A wearer holds the upturned end of a steel support tube, 28.575 mm outside and 20.575 mm inside, and this part closes that end and holds a stop button under the thumb. The button has an M16 × 1 thread 10 mm long, a 14.5 mm barrel that reaches 32 mm behind its seat, and a 19.5 mm flange that needs a flat to sit on; its lead runs on down the tube. The palm rubs over the joint and the thumb presses along the tube's axis, indoors, and 20 are needed a year.

The part has to feel like the tube's own end, yet hold a fine thread. It is turned from 6061 bar and powder-coated, because a 1 mm pitch cuts cleanly in metal. The thread and the spigot are masked before coating: 0.06 to 0.1 mm of powder would jam the one and fill most or all of the other's adhesive gap.

Outside, it is a half ball of the tube's diameter, so the palm meets no step. The ball is cut flat 10 mm above the tube's end. That leaves a face 20.4 mm across, just enough for the button's 19.5 mm flange.

A spigot 20.375 mm across and 14 mm long goes into the tube, with 0.1 mm all round for adhesive. Thumb force pushes the part onto the tube's end, so the bond only has to keep it from turning or pulling out. The thread runs 12 mm deep, 2 mm more than the button's. Below it the bore is 15 mm, which clears the 14.5 mm barrel and leaves a 2.7 mm wall in the spigot.

The model, in build123d:

```python
"""Grip end."""

import math
from build123d import *

PZ = (0, 0, 1)
BELOW = (Align.CENTER, Align.CENTER, Align.MAX)


def facing(out, *points):
    """Mouths of holes; each one's z points out of the metal."""
    return [Plane(p, z_dir=out).location for p in points]


TUBE_D = 28.575
ARM_WALL = 4  # the wearer hangs on this tube
THUMB_D = 16
THUMB_PITCH = 1
THUMB_SEAT = 10
THUMB_THREAD = 10
END_SPIGOT, GRIP_SPIGOT_D, THUMB_CORE = 14, TUBE_D - 2 * ARM_WALL - 0.2, THUMB_D - THUMB_PITCH
GRIP_SPIGOT = [(THUMB_CORE, -END_SPIGOT), (GRIP_SPIGOT_D, -END_SPIGOT, 1), (GRIP_SPIGOT_D, 0)]


def rounded_corner(before, corner, after):
    """Start, middle and end of the arc at a corner (x, y, radius)."""
    p = Vector(corner[:2])
    if len(corner) < 3:
        return p, p, p
    a, b = (Vector(before[:2]) - p).normalized(), (Vector(after[:2]) - p).normalized()
    half, r = math.radians(a.get_angle(b)) / 2, corner[2]
    return p + a * (r / math.tan(half)), p + (a + b).normalized() * (r / math.sin(half) - r), p + b * (r / math.tan(half))


def profile(points, plane=Plane.XY):
    """A sketch through corners (x, y) or (x, y, radius)."""
    if sum(a[0] * b[1] - a[1] * b[0] for a, b in zip(points, points[1:] + points[:1])) < 0:
        points = points[::-1]
    arcs = [rounded_corner(points[k - 1], p, points[(k + 1) % len(points)]) for k, p in enumerate(points)]
    with BuildSketch(plane) as sketch:
        with BuildLine():
            for k, (start, middle, end) in enumerate(arcs):
                if (start - arcs[k - 1][2]).length > 1e-6:
                    Line(arcs[k - 1][2], start)
                if (end - start).length > 1e-6:
                    ThreePointArc(start, middle, end)
        make_face()
    return sketch.sketch


def chamfered(section):
    """A turned section as points (radius, z), with its chamfers cut."""
    corners, points = [Vector(p[0] / 2, p[1]) for p in section], []
    for k, p in enumerate(corners):
        near = (corners[k - 1], corners[(k + 1) % len(corners)])
        points += [p + (q - p).normalized() * section[k][2] for q in near] if len(section[k]) > 2 else [p]
    return [(p.X, p.Y) for p in points]


def revolve_z(section, mode=Mode.ADD):
    revolve(profile(chamfered(section), Plane.XZ), Axis.Z, mode=mode)


def drilled(places, d, depth):
    with Locations(*places):
        Cylinder(d / 2, depth, align=BELOW, mode=Mode.SUBTRACT)


with BuildPart() as end:
    Sphere(TUBE_D / 2)
    split(bisect_by=Plane.XY)
    split(bisect_by=Plane.XY.offset(THUMB_SEAT), keep=Keep.BOTTOM)
    revolve_z(GRIP_SPIGOT + [(THUMB_CORE, 0)])
    drilled(facing(PZ, (0, 0, THUMB_SEAT)), THUMB_D, THUMB_THREAD + 2)  # M16 x 1

result = end.part
```
